For transport, 25 wafers of 200 mm, 13 N in all, must be pressed home from the front of their pod, touched only at the edge and still be visible. Measured from the wafers' axis and the port plane, with the front toward −y, they lie 6.35 mm apart from 45 to 198 mm height and have 1.1 mm of play; the holder hangs on 3.4 mm link pins at y = −107, at heights of 69 and 164.5 mm, which reach from x = ±44 to ±53, and it swings 9 mm forward, so it may extend no further than y = −113 when in. A sliding foot clips to its lower edge at 28 mm height, with 2 mm catches at (±9.5, −107.8); openers take 300 holders a year in ISO class 3 rooms, pods sold alone far more.

Springs and frame can be one moulding, with no joints to shed particles. Clear polycarbonate keeps the wafers in view and is tough enough for thin leaves.

- **Outer leaves:** two, 1.1 mm thick and about 21 mm long, start 2.1 mm inside the wafers' edge. Play takes 1.1 mm, and the rest presses. Even the full 2.1 mm strains them by only 1.5 x 1.1 x 2.1 / 21² = 0.8%. A round bead touches the wafers. The leaves are 1.2 mm longer at mid-height, where the frame gives.
- **Inner leaves:** they stand 0.5 mm off and stop the wafers in a knock.
- **Frame:** 94 mm wide and 178 mm high, it covers all 25 wafers. A ribbed spine stiffens its open back.
- **Link pins:** they snap in from the front through 3.1 mm throats, 0.3 mm narrower than the pins. Slits beside these let the jaws spring.
- **Foot:** two 2 mm holes in the lower edge take its catches.

CAD program (build123d, mm):

```python
"""Retainer plate. A frame with a spine and four leaves, in one moulding; z = 0 is its underside, 28 mm above the port plane; x = y = 0 is the wafers' axis.
The outer leaves, drawn free, spring against the wafers and hold them home; the inner ones stop them in a knock."""

from math import atan2, degrees, dist, radians, sqrt, tan
from build123d import *

def slope(angle):
    return tan(radians(angle))


def mirrored(half):
    """A closed outline from its half on the side of +u."""
    return [*half, *[(-u, v) for u, v in reversed(half) if u]]


ON = (Align.CENTER, Align.CENTER, Align.MIN)
SIDES = (1, -1)
LEAST_DRAFT = 0.5
ROOT_R = 1
PIVOT_Y, PIVOT_ZS, LINK_L = -125, (164.5, 69), 18
LINK_PIN_D = 3.4
PIVOT_PLAY = 0.3
PLATE_HALF, PLATE_Z, PLATE_H, PLATE_FRONT, PLATE_BACK, PLATE_VEE, PLATE_T = 47, 28, 178, -112, -98, -105, 2
PLATE_R, PLATE_ROOT_R, PLATE_RIM, PLATE_RIB_T, PLATE_RIB_H, SPINE_PITCH, SPINE_HALF = 4, 0.5, 3.2, 1.5, 5, 4, 3.6
PLATE_SLANT = degrees(atan2(PLATE_BACK - PLATE_VEE, PLATE_HALF))
OUTER_LEAF_X, INNER_LEAF_X, LEAF_T = 24, 12.5, 1.1
LEAF_L = 168  # the mould shuts through a slit at each end
LEAF_PRESS, LEAF_GAP = 2.1, 0.5  # the free outer leaves reach past the wafers' edge, of which play takes 1.1; the inner ones stand off it
LEAF_BEAD, LEAF_CROWN = 1.6, 1.2  # the outer leaves are wider in the middle, where the frame gives
KEYHOLE_THROAT, KEYHOLE_MOUTH = 2.7, 4.8  # the wedge's width at the pin's centre and at the front; it meets the pin's hole 3.1 wide
JAW_PITCH, JAW_SLIT, JAW_L = 4.5, 1.4, 9.8
SHOE_CATCH_X = 9.5
SHOE_CATCH_Y = -107.8
SHOE_CATCH_D = 2
WAFER_D = 200


def level(z):
    return Plane.XY.offset(z)


def across(y):
    """The x-z plane at y; it faces the front."""
    return Plane.XZ.offset(-y)


def outline(points, mode=Mode.ADD):
    """A polygon that faces up, whichever way round its points run."""
    area = sum(a[0] * b[1] - a[1] * b[0] for a, b in zip(points, [*points[1:], points[0]]))
    return Polygon(*(points if area > 0 else points[::-1]), align=None, mode=mode)


def strip(start, end, width):
    """A straight strip with round ends."""
    return SlotCenterPoint((Vector(start) + Vector(end)) / 2, end, width)


def rod(d, z0, z1, mode=Mode.ADD):
    with Locations((0, 0, min(z0, z1))):
        Cylinder(d / 2, abs(z1 - z0), align=ON, mode=mode)


def bore(d, z0, z1):
    rod(d, z0, z1, Mode.SUBTRACT)


def plate_body(inset):
    """The retainer plate without its leaves, solid; its back is a shallow V."""
    with BuildPart() as body:
        with BuildSketch(Plane((0, PLATE_FRONT, PLATE_H / 2), x_dir=(1, 0, 0), z_dir=(0, 1, 0))):
            RectangleRounded(2 * (PLATE_HALF - inset), PLATE_H - 2 * inset, PLATE_R - inset)
        extrude(amount=PLATE_BACK - PLATE_FRONT + 1, taper=LEAST_DRAFT)
        with BuildSketch():
            outline(mirrored([(PLATE_HALF, PLATE_FRONT), (PLATE_HALF, PLATE_BACK - inset), (0, PLATE_VEE - inset)]))
        extrude(amount=PLATE_H, mode=Mode.INTERSECT)
        fillet([e for e in body.edges() if e.bounding_box().min.Y > PLATE_FRONT + 1 and abs(e.center().X) > 1], PLATE_T + ROOT_R - inset)
    return body.part


def plate_back(x):
    """The y of the retainer plate's back at x."""
    return PLATE_VEE + x * slope(PLATE_SLANT)


def leaf_lines():
    """Root and tip of the inner and of the outer leaf on the side of +x, free."""
    leaves = ((SPINE_HALF - LEAF_T, INNER_LEAF_X, LEAF_T / 2 + LEAF_GAP), (PLATE_HALF - PLATE_RIM + LEAF_T, OUTER_LEAF_X, LEAF_BEAD / 2 - LEAF_PRESS))
    return [((root, plate_back(root) - PLATE_T / 2), (tip, -sqrt((WAFER_D / 2 + gap) ** 2 - tip ** 2))) for root, tip, gap in leaves]


pin_y, pane = PIVOT_Y + LINK_L, PLATE_HALF - PLATE_RIM - SPINE_HALF
inner, (root, tip) = leaf_lines()
with BuildPart() as plate:
    add(plate_body(0))
    add(plate_body(PLATE_T), mode=Mode.SUBTRACT)
    with BuildSketch(across(PLATE_VEE - PLATE_T / 2)):  # the spine
        with Locations(*[(side * SPINE_PITCH / 2, PLATE_H / 2) for side in SIDES]):
            Rectangle(PLATE_RIB_T, PLATE_H - PLATE_T)
    extrude(amount=PLATE_RIB_H, taper=LEAST_DRAFT)
    fillet(plate.edges(Select.NEW).filter_by(Axis.X, reverse=True), PLATE_ROOT_R)
    with BuildSketch(Plane((0, PLATE_VEE - PLATE_T, PLATE_H / 2), x_dir=(1, 0, 0), z_dir=(0, 1, 0))):  # the back is open on both sides of the spine
        with GridLocations(2 * SPINE_HALF + pane, 0, 2, 1):
            RectangleRounded(pane, PLATE_H - 2 * PLATE_RIM, ROOT_R)
    extrude(amount=PLATE_BACK - PLATE_FRONT, taper=-LEAST_DRAFT, mode=Mode.SUBTRACT)
    with BuildPart():  # the leaves
        with BuildSketch(level(PLATE_H / 2)):
            strip(*inner, LEAF_T)
        extrude(amount=LEAF_L / 2, both=True)
        blade = Plane((*root, PLATE_H / 2), x_dir=(0, 0, 1), z_dir=Vector(0, 0, 1).cross(Vector(tip) - Vector(root)))
        with BuildSketch(blade):
            with BuildLine():
                edge = SagittaArc((-LEAF_L / 2, dist(root, tip)), (LEAF_L / 2, dist(root, tip)), LEAF_CROWN)
                Polyline(edge @ 0, (-LEAF_L / 2, 0), (LEAF_L / 2, 0), edge @ 1)
            make_face()
        extrude(amount=LEAF_T / 2, both=True)
        with BuildSketch(level((PLATE_H - LEAF_L) / 2)), Locations(tip):  # a round bead meets the wafers
            Circle(LEAF_BEAD / 2)
        sweep(path=blade * edge, normal=(0, 0, 1))
        mirror(about=Plane.YZ)
    with BuildSketch(*[Plane.YZ.offset(side * PLATE_HALF) for side in SIDES]):  # the links' pins snap in from the front
        with Locations(*[(pin_y, z - PLATE_Z) for z in PIVOT_ZS]):
            Circle((LINK_PIN_D + PIVOT_PLAY) / 2)
            outline([(y, z) for z, y in mirrored([(KEYHOLE_THROAT / 2, 0), (KEYHOLE_MOUTH / 2, PLATE_FRONT - pin_y)])])
            with Locations((PLATE_FRONT - pin_y, 0)), GridLocations(0, JAW_PITCH, 1, 3):  # slits let the two jaws spring
                SlotOverall(2 * JAW_L, JAW_SLIT)
    extrude(amount=2 * PLATE_T, both=True, mode=Mode.SUBTRACT)
    with Locations(*[(side * SHOE_CATCH_X, SHOE_CATCH_Y) for side in SIDES]):
        bore(SHOE_CATCH_D, 0, PLATE_T + 0.5)

result = plate.part
```
